Three sewing threads come down from above a machine and must be kept apart before they reach their sensors.

- Thread runs through bought ceramic eyelets: body 4 mm in diameter and 9 mm long, flange 6 mm.
- The carrier for them is held at one end, level, in a bore 8.1 mm in diameter and 16 mm long, with a set screw. The bore's middle is the datum.
- The threads should pass in a row, at least 30 mm apart, the first at least 25 mm from the datum.
- A snagged thread may pull down with 10 N at the outermost eyelet.
- It must turn in its bore, to aim the eyelets.
- 60 pieces a year, for a dry, linty room.

Since it has to turn in an 8.1 mm bore, the carrier is a straight piece of 8 mm steel rod, 135 mm long, sawn and cross-drilled.

The three holes lie 33, 68 and 103 mm from the datum, so the threads run 35 mm apart. At 4.1 mm they leave room for glue round the eyelets, and 1.95 mm of steel on each side. The weakest section is the first hole: 10 N at the last eyelet, 70 mm further out, gives 0.7 N·m and about 50 MPa, far below the 235 MPa at which this steel yields.

The eyelets are 1 mm longer than the rod is thick, so thread leaves over ceramic and never touches the drilled edge. The rod runs 4 mm past the holder, which gives the set screw a full seat.

The part in build123d (millimetres):

```python
"""Eye bar. x runs from its held end; the datum, the middle of the holder's bore, is at x = 12."""

from build123d import *

UP = (0, 0, 1)
RIGHT = (1, 0, 0)
BACK = (0, 1, 0)
CUT = Mode.SUBTRACT


def facing(point, way, side=None):
    """A place at point whose z axis points along way."""
    return Location(Plane(point, x_dir=side, z_dir=way))


def about(size, middle=0):
    return middle - size / 2, middle + size / 2


THREAD_ROD_D = 8
EYE_BAR_L = 135
EYE_BAR_HOLES = (45, 80, 115)
THREAD_EYE = 4.1
PLANES = {"x": lambda at: Plane.YZ.offset(at), "y": lambda at: Plane.XZ.offset(-at), "z": lambda at: Plane.XY.offset(at)}
AXES = {"x": RIGHT, "y": BACK, "z": UP}
STANDING = (Align.CENTER, Align.CENTER, Align.MIN)


def rod(axis, span, d, *centres, mode=Mode.ADD):
    """Cylinders along x, y or z over span."""
    plane = PLANES[axis](min(span))
    with Locations(*[facing(plane.from_local_coords(centre), AXES[axis]) for centre in centres or [(0, 0)]]):
        Cylinder(d / 2, abs(span[1] - span[0]), align=STANDING, mode=mode)


def bore(axis, span, d, *centres):
    rod(axis, span, d, *centres, mode=CUT)


with BuildPart() as part:
    rod("x", (0, EYE_BAR_L), THREAD_ROD_D)
    bore("z", about(THREAD_ROD_D), THREAD_EYE, *[(x, 0) for x in EYE_BAR_HOLES])

result = part.part
```
